This gate closes a fall-arrest hook and ties its nose under extreme load. Datum: pivot axis, y to the nose, x into the mouth.

- Swings 48° astride a 10 mm shank, on a 6.42 mm pin with a 4.92 mm tail. A body lug reaches y 8.5 at x -8.5.
- Shuts on a seat at x -9.5, round a key 7.2 mm wide and 4.5 mm high, y 85.5 to 93. A rib starts at y 101.8.
- Two struts, 10.8 mm apart inside, block it at x 32.3, y 21.2 to 28.4. Their ends lean 2.8° off a circle about (65.1, 24.8). With the gate open they pass inside it, reaching 7.6 mm from mid-plane.
- Passes between lever cheeks 20.4 mm apart.
- A spring, 10.2 mm outside and 7.4 mm inside, pushes at (-4.5, 35.5), 30° off y, with up to 80 N.
- Loads: 1 kN on the face at y 80; 1.5 kN sideways midway; 6 kN tie.
- Outdoors, gritty; 30,000 a year.

A channel of 1.5 mm strip gives a stiff gate that straddles the shank and drains. It is 420 stainless, made in a progressive die, folded over a mandrel and then hardened: the 6 kN tie shears the bridge at its tip at 6,000 / (2 x 5.3 x 1.5) ≈ 380 MPa.

At 19.8 mm wide it clears the lever's cheeks by 0.3 mm a side, and its own cheeks leave 0.8 mm over the struts. Near the pivot each cheek steps inward into a wing in the struts' plane. The wing ends at x 32, which leaves a 0.3 mm gap for tolerances. A rib 0.7 mm high runs out through the lock face and stiffens the wing against 1,000 x 80 / 24.8 / 2 ≈ 1.6 kN.

The window is 9.2 x 10.7 mm, so the key has 1 mm a side. A tongue lanced from the web carries the spring, its 7 mm nose inside the coil. The web starts at y 9.5, clear of the lug. One pivot hole is 6.5 mm, the other 5 mm for the rivet's tail.

The model, in CadQuery:

```python
"""Gate."""

from math import cos, radians, sin, tan
import cadquery as cq

GATE_WEB = -9.5
SHANK_T = 10
GATE_T = 1.5
BEND = 1.5  # inside radius of every bend, in thicknesses
GATE_W = 19.8
LOCK_FLOOR = SHANK_T / 2 + 0.4  # inner face of the wings and of the fingers, which slide on the shank's milled faces


def turned(origin, angle, x, y):
    a = radians(angle)
    return origin[0] + x * cos(a) - y * sin(a), origin[1] + x * sin(a) + y * cos(a)


GATE_SPRING = dict(wire=1.4, outer=10.2, active_coils=11, free_length=39, fitted_length=31)
HORN_AT = (11.6, 7.6)
SPRING_LEAN = 30
CREST_R = 1.2
SPRING_HEAD = turned(HORN_AT, SPRING_LEAN, 0, CREST_R + GATE_SPRING["fitted_length"])
NOSE_END = 85.5
KEY_T = 7.2
KEY_BACK = 93
BORE_D = 6.5
GATE_FOOT, GATE_TIP, WEB_START, WEB_NOTCH = -5.6, 100.5, 9.5, -7.7
GATE_JOGGLE_AT, GATE_JOGGLE_ANGLE = 5.4, 44
LOCK_AT = 32
LOCK_FROM = 21.2
LOCK_TO = 28.4
LOCK_R, LOCK_BOW = 33, 0.25  # the lock faces are arcs round the lever's pivot
LOCK_RAMP = 0.35  # both lean by under 3 degrees, which locks itself: the finger enters with this much more gap, and takes it up as it drops
LOCK = [(LOCK_AT + LOCK_BOW + LOCK_RAMP / 2, LOCK_FROM, 0.8), (LOCK_AT, (LOCK_FROM + LOCK_TO) / 2, LOCK_R), (LOCK_AT + LOCK_BOW - LOCK_RAMP / 2, LOCK_TO, 0.8)]
GATE_SIDE = [(-12, WEB_START, 0), (WEB_NOTCH, WEB_START, 1.5), (WEB_NOTCH, GATE_FOOT, 1), (10.3, GATE_FOOT, 3), *LOCK,
             (27.5, 32.7, 12), (5.1, 33.3, 14), (-2.2, GATE_TIP, 3.5), (-12, GATE_TIP, 0)]
KEY_PLAY, KEY_SLACK, WINDOW_R = 1, 2.2, 1.5  # of the window, across and along; its bridge ties the nose once the slack is taken up
WINDOW_FROM, WINDOW_TO = NOSE_END - KEY_PLAY, KEY_BACK + KEY_SLACK
TONGUE_W, TONGUE_NOSE = 9.2, [(3.5, 0), (3.5, 3), (2, 10)]  # lanced from the web; half of the nose that enters the spring
TONGUE_L = (SPRING_HEAD[0] - GATE_WEB - GATE_T / 2) / sin(radians(SPRING_LEAN))
TONGUE_ROOT = turned(SPRING_HEAD, SPRING_LEAN, 0, TONGUE_L)
TONGUE_BEND = (BEND + 0.5) * GATE_T * tan(radians(SPRING_LEAN / 2))  # from the root to each end of its bend
LANCE = [(TONGUE_W / 2, TONGUE_ROOT[1] + TONGUE_BEND), *((x, TONGUE_ROOT[1] - TONGUE_L - y) for x, y in ((TONGUE_W / 2, 0), *TONGUE_NOSE))]
RIB_H = 0.7
WING_RIB = (24, 23.4), 9, 21.2, 3.6  # middle, angle, length and width of its top; open at the lock face, clear of the joggle
TAIL_HOLE_D = 5


def rounded(path, corners):
    """A line through corners (x, y, radius), of which the first and the last are its ends."""
    points = [cq.Vector(x, y, 0) for x, y, _ in corners]
    path = path.moveTo(points[0].x, points[0].y)
    for before, at, after, (_, _, r) in zip(points, points[1:], points[2:], corners[1:-1]):
        back, on = (before - at).normalized(), (after - at).normalized()
        half = back.getAngle(on) / 2
        start, end = at + back * (r / tan(half)), at + on * (r / tan(half))
        middle = at + (back + on).normalized() * (r / sin(half) - r)
        path = path.lineTo(start.x, start.y).threePointArc((middle.x, middle.y), (end.x, end.y))
    return path.lineTo(points[-1].x, points[-1].y)


def both_halves(half):
    """The corners of a shape that is symmetric about x = 0."""
    return half + [(-x, *rest) for x, *rest in half[::-1]]


def folded(section, profile, t):
    """Sheet whose outer face has this section (x, z, radius) and, seen along z, this profile."""
    block = rounded(cq.Workplane("XZ"), section).close().extrude(200, both=True).intersect(profile)
    skin = block.faces().filter(lambda f: abs(f.normalAt().z) > 0.01 or f.Center().x < GATE_WEB + 0.01)
    sheets = [cq.Solid.makeSolid(face.thicken(-t).Shells()[0]) for face in skin.vals()]
    return cq.Workplane().newObject(sheets).combine()


def channel(half):
    """The whole section, from the corners of its near half."""
    return half[::-1] + [(x, -z, r) for x, z, r in half]


def joggle(start, angle, width, t):
    """The corners of the step from a cheek down to the shank, and of the flat beyond it."""
    first, low = start + (BEND + 1) * t * tan(radians(angle / 2)), LOCK_FLOOR + t
    return [(first, width / 2, (BEND + 1) * t), (first + (width / 2 - low) / tan(radians(angle)), low, BEND * t), (40, low, 0)]


def rib(middle, angle, length, width, height, z):
    """A rib that rises from z to its flat top."""
    return (
        cq.Workplane(origin=(*middle, z))
        .slot2D(length + 2 * height, width + 2 * height, angle)
        .workplane(offset=height)
        .slot2D(length, width, angle)
        .loft(ruled=True)
    )


side = rounded(cq.Workplane(), GATE_SIDE).close().extrude(GATE_W, both=True)
section = channel([(GATE_WEB, GATE_W / 2, (BEND + 1) * GATE_T), *joggle(GATE_JOGGLE_AT, GATE_JOGGLE_ANGLE, GATE_W, GATE_T)])

# Web, cheeks and wings
gate = folded(section, side, GATE_T)
raised = rib(*WING_RIB, RIB_H, LOCK_FLOOR + GATE_T).intersect(side)
hollow = rib(*WING_RIB, RIB_H, LOCK_FLOOR)
gate = gate.union(raised).union(raised.mirror("XY"))
gate = gate.cut(hollow).cut(hollow.mirror("XY"))

# Window for the key, and the opening that the tongue leaves
web = cq.Plane(origin=(GATE_WEB, 0, 0), xDir=(0, 0, -1), normal=(1, 0, 0))
window = (
    cq.Workplane(web)
    .center(0, (WINDOW_FROM + WINDOW_TO) / 2)
    .rect(KEY_T + 2 * KEY_PLAY, WINDOW_TO - WINDOW_FROM)
    .extrude(GATE_T)
    .edges("|X")
    .fillet(WINDOW_R)
)
opening = cq.Workplane(web).polyline(both_halves(LANCE)).close().extrude(GATE_T)
gate = gate.cut(window).cut(opening)

# Tongue for the spring
tongue_top = (TONGUE_ROOT[0], LANCE[0][1] + 1)
tongue_path = rounded(cq.Workplane(), [(*tongue_top, 0), (*TONGUE_ROOT, (BEND + 0.5) * GATE_T), (*SPRING_HEAD, 0)]).wire().val()
tongue = cq.Workplane("XZ", origin=(*tongue_top, 0)).rect(GATE_T, TONGUE_W).sweep(tongue_path)
nose = (
    cq.Workplane(cq.Plane(origin=(*SPRING_HEAD, 0), xDir=(0, 0, 1), normal=(*turned((0, 0), SPRING_LEAN, 1, 0), 0)))
    .polyline(both_halves(TONGUE_NOSE))
    .close()
    .extrude(GATE_T / 2, both=True)
)
gate = gate.union(tongue).union(nose)

# The near cheek takes the rivet's shank, the far one its tail
gate = gate.cut(cq.Workplane().circle(BORE_D / 2).extrude(GATE_W))
gate = gate.cut(cq.Workplane().circle(TAIL_HOLE_D / 2).extrude(-GATE_W))

result = gate
```
